This piece holds a car's wiper motor to the linkage's frame tube and gives the frame its third mount. Seen from the front, sideways and vertical positions are from the motor's axis; depths are forward from the tube's axis.

- Tube: 20 mm, horizontal, 18.5 mm below the motor's axis. Its top is dented 2.5 mm deep there to take the motor's boss. The motor's saddle holds it from behind.
- Motor: a 22 mm boss comes forward on the axis. Three M6 screws: one 28.5 mm above, two 32.5 mm below and 18.5 mm to each side.
- Mount: a rubber grommet with an 8 mm core, 43 mm left and 75 mm below, its groove 36 mm forward. It is slipped in from the side.
- Crank: sweeps a circle of 48 mm radius, 35 mm forward.
- Load: 30 N m of stall torque, or about 345 N at the grommet if it alone stops the motor turning.
- Salt and rain; 50,000 a year.

The plate has to clamp at one level and reach a grommet at another. I draw it in one piece from 2 mm DC01, a soft sheet that takes the depth, then trim, pierce and coat it with zinc flake.

The floor lies across the tube and has a groove 1 mm deep that seats it. The screws pass on both sides of the tube through 6.6 mm holes, so tightening them clamps it against the saddle. A 31 mm opening clears the boss by 4.5 mm all round.

A 9 mm rim and shallow beads stiffen the floor. Two tabs on the rim stand 31 mm forward of the tube's axis, 4 mm short of the crank's sweep. From the floor an arm climbs to the grommet's level and ends in a round hook, open at the side. No wall leans inward, so the punch comes free. The arm's strength at 345 N is to be tested. Two 5 mm holes lie below the tube.

CAD program (FreeCAD, mm):

```python
"""Motor plate. x points up and y left from the motor's axis, seen from the front; z points forward from the floor's rear face, which is 9 mm forward of the tube's axis."""

from math import atan2, cos, radians, sin, tan
import FreeCAD as App
import Part
from FreeCAD import Vector

MOTOR_OFF = 18.5
TUBE_D = 20
PLATE_T, PLATE_R, PLATE_HALF, PLATE_RIM, PLATE_OPENING = 2, 4, 31, 9, 31
PLATE_WALL = [(46, -PLATE_HALF, 14), (46, PLATE_HALF, 14), (-35, PLATE_HALF, 10), (-49, 19.5, 6), (-112, 43, 9), (-112, 15, 9), (-91, 15, 10), (-69, -3, 30), (-46, -PLATE_HALF, 12)]
ARM_FOOT, ARM_KNEE, ARM_RISE, ARM_BEND_R = -48, -82, 14, 12
TAB_X, TAB_H = (8, 16, 34), 22
FORK_AT, FORK_R, FORK_ARC, FORK_Z, FORK_BEND_R = (-74, 39.5), 21, (12, 172), 28, 5.5  # the fork is a round hook; its slot takes the third mounting grommet
FORK_SLOT = [(-72, 36.5, 3), (-81.5, 40, 4), (-77.5, 49, 4), (-60.5, 38.5, 5)]
FORK_NECK = [(-90.5, 38, 1.5), (-94, 36.5, 2), (-89.5, 10)]  # a notch between the hook and the arm's end
LOBE_AT, LOBE_NOTCH = (-69, 30), (-72.5, 23)  # the lower jaw ends in a lobe, with a notch (x, z) under it
SCREW_HOLES, SCREW_HOLE_D = [(28.5, 0), (-32.5, 18.5), (-32.5, -18.5)], 6.6  # M6 screws into the motor
DOWEL_HOLES, DOWEL_HOLE_D = [(-38, 9.5), (-38, -9.5)], 5
TUBE_SEAT_H, NOTCH_PITCH, NOTCH_D = 1, 11, 3
BEAD_R, BEAD_H, BEAD_RING, BEAD_ARC = 3.5, 1.2, 21, (24, 110)
ARM_BEAD = [(-29, 0), (-47, 0), (-50, 1), (-78, 18.5)]

Z_AXIS = Vector(0, 0, 1)
XZ = App.Rotation(Vector(1, 0, 0), 90)
YZ = App.Rotation(Vector(1, 1, 1), 120)


def polar(start, length, angle):
    return start[0] + length * cos(radians(angle)), start[1] + length * sin(radians(angle))


def outline(corners, arch=None, origin=Vector(0, 0, 0), rotation=App.Rotation()):
    """A face from corners (x, y) or (x, y, radius), ready to extrude. With arch, an arc through that point closes it."""
    points = [Vector(c[0], c[1], 0) for c in corners]
    bends = []
    for i, corner in enumerate(corners):
        point = points[i]
        if len(corner) == 2:
            bends.append((point, None, point))
            continue
        r = corner[2]
        before = (points[i - 1] - point).normalize()
        after = (points[(i + 1) % len(points)] - point).normalize()
        half = before.getAngle(after) / 2
        middle = point + (before + after).normalize() * (r / sin(half) - r)
        bends.append((point + before * (r / tan(half)), middle, point + after * (r / tan(half))))
    edges = []
    for i, (start, middle, end) in enumerate(bends):
        last = bends[i - 1][2]
        if arch and i == 0:
            edges.append(Part.Arc(last, Vector(arch[0], arch[1], 0), start).toShape())
        else:
            edges.append(Part.makeLine(last, start))
        if middle:
            edges.append(Part.Arc(start, middle, end).toShape())
    face = Part.Face(Part.Wire(edges))
    face.Placement = App.Placement(origin, rotation)
    return face


def bead(a, b, r):
    """The round-ended rod that presses a straight bead from a to b."""
    axis = b - a
    rod = Part.makeCylinder(r, axis.Length, a, axis)
    return rod.multiFuse([Part.makeSphere(r, a, axis, -90, 0, 360), Part.makeSphere(r, b, axis, 0, 90, 360)])


def faces_down(face):
    u0, u1, v0, v1 = face.ParameterRange
    return face.normalAt((u0 + u1) / 2, (v0 + v1) / 2).z < -0.5


def plate_form(grow):
    """The punch that draws the motor plate (grow = 0), or the hollow of its die (grow = PLATE_T)."""
    lift, slope = PLATE_T - grow, ARM_RISE / (ARM_FOOT - ARM_KNEE)
    shift = lift * tan(atan2(slope, 1) / 2)
    floor = [(60, lift), (60, 50), (-120, 50), (-120, ARM_RISE + lift), (ARM_KNEE + shift, ARM_RISE + lift, ARM_BEND_R + lift), (ARM_FOOT + shift, lift, ARM_BEND_R - lift)]
    wall = outline(PLATE_WALL)
    if lift:
        wall = wall.makeOffset2D(-lift)
    form = wall.extrude(Vector(0, 0, FORK_Z - grow)).common(
        outline(floor, origin=Vector(0, 60, 0), rotation=XZ).extrude(Vector(0, -120, 0))
    )
    floor_edges = [e for f in form.Faces if faces_down(f) for e in f.Edges]
    rim_edges = [e for e in floor_edges if sum(e.isSame(other) for other in floor_edges) == 1]
    form = form.makeFillet(PLATE_R + grow, rim_edges)
    # the draw flange, of which the fork remains
    form = form.fuse(Part.makeBox(190, 130, 10 + grow, Vector(-30 - 190 / 2, 15 - 130 / 2, FORK_Z - grow)))
    flange = next(f for f in form.Faces if len(f.Wires) > 1)
    inner_wire = min(flange.Wires, key=lambda w: w.Length)
    form = form.makeFillet(FORK_BEND_R + lift, inner_wire.Edges)
    # seat for the 20 mm tube
    form = form.cut(
        Part.makeCylinder(
            TUBE_D / 2 + lift,
            3 * PLATE_HALF,
            Vector(-MOTOR_OFF, 1.5 * PLATE_HALF, TUBE_SEAT_H - TUBE_D / 2),
            Vector(0, -1, 0),
        )
    )
    r, sunk = BEAD_R + lift, BEAD_H - BEAD_R
    on_floor = [Vector(x, y, sunk) for x, y in ARM_BEAD[:2]]
    on_ramp = [Vector(x, y, (ARM_FOOT - x) * slope + sunk * (1 + slope ** 2) ** 0.5) for x, y in ARM_BEAD[2:]]
    form = form.cut(bead(*on_floor, r)).cut(bead(*on_ramp, r))
    for start in (BEAD_ARC[0], -BEAD_ARC[1]):  # two beads round the opening
        form = form.cut(ring_bead(r).rotated(Vector(), Z_AXIS, start).translated(Vector(0, 0, sunk)))
    return form


def ring_bead(r):
    sweep_angle = BEAD_ARC[1] - BEAD_ARC[0]
    rod = Part.makeTorus(BEAD_RING, r, Vector(), Z_AXIS, 0, 360, sweep_angle)
    for angle, turn in ((0, 180), (sweep_angle, 0)):
        end = Part.makeSphere(r, Vector(), Z_AXIS, -90, 90, 180)
        end = end.rotated(Vector(), Z_AXIS, turn).translated(Vector(BEAD_RING, 0, 0))
        rod = rod.fuse(end.rotated(Vector(), Z_AXIS, angle))
    return rod


far, top = FORK_AT[0] - FORK_R - 5, FORK_Z + 1
rim = [(50, -1), (50, PLATE_RIM), (TAB_X[2], PLATE_RIM, 6), (TAB_X[1], TAB_H, 2), (TAB_X[0], TAB_H, 1), (TAB_X[0], PLATE_RIM, 4), (ARM_FOOT + 2, PLATE_RIM, 6),
       (LOBE_AT[0] + 2, ARM_RISE, 10), (*LOBE_NOTCH, 1), (LOBE_AT[0] - 0.2, FORK_Z - PLATE_T - 0.3, 1.2), (LOBE_AT[0] - 0.2, top), (far, top), (far, -1)]
arm_rim = [(-70, PLATE_RIM + 2), (-PLATE_HALF + 3, PLATE_RIM + 2), (8, ARM_RISE + 7, 6), (22, ARM_RISE + 7), (22, 40), (-70, 40)]
tip, root = [polar(FORK_AT, FORK_R, angle) for angle in FORK_ARC]
edge = [root, *FORK_NECK, (FORK_NECK[-1][0], -40), (50, -40), (50, 35), (ARM_FOOT, 35), LOBE_AT, *FORK_SLOT, tip]

blank = outline(edge, polar(FORK_AT, FORK_R, 90), Vector(0, 0, -1)).extrude(Vector(0, 0, top + 1))
hook_ends = [
    min(blank.Edges, key=lambda e: e.CenterOfMass.distanceToPoint(Vector(x, y, (top - 1) / 2)))
    for x, y in (tip, root)
]
blank = blank.makeFillet(6, hook_ends)

# what the trimming dies leave
notches = [
    Part.makeCylinder(NOTCH_D / 2, 140, Vector(-MOTOR_OFF + x, -70, PLATE_RIM), Vector(0, 1, 0))
    for x in (-NOTCH_PITCH / 2, NOTCH_PITCH / 2)
]
keep = (
    outline(rim, origin=Vector(0, 70, 0), rotation=XZ)
    .extrude(Vector(0, -140, 0))
    .cut(notches)
    .fuse(Part.makeBox(3 * FORK_R, 2 * FORK_R, top, Vector(FORK_SLOT[0][0] - 1.5 * FORK_R, FORK_SLOT[0][1], 0)))
    .common(blank)
    .cut(outline(arm_rim, origin=Vector(ARM_FOOT, 0, 0), rotation=YZ).extrude(Vector(-60, 0, 0)))
)

plate = plate_form(PLATE_T).cut(plate_form(0)).common(keep)
for places, d in (([(0, 0)], PLATE_OPENING), (SCREW_HOLES, SCREW_HOLE_D), (DOWEL_HOLES, DOWEL_HOLE_D)):
    plate = plate.cut([Part.makeCylinder(d / 2, top + 1, Vector(x, y, -1)) for x, y in places])

result = plate.removeSplitter()
Part.show(result)
```
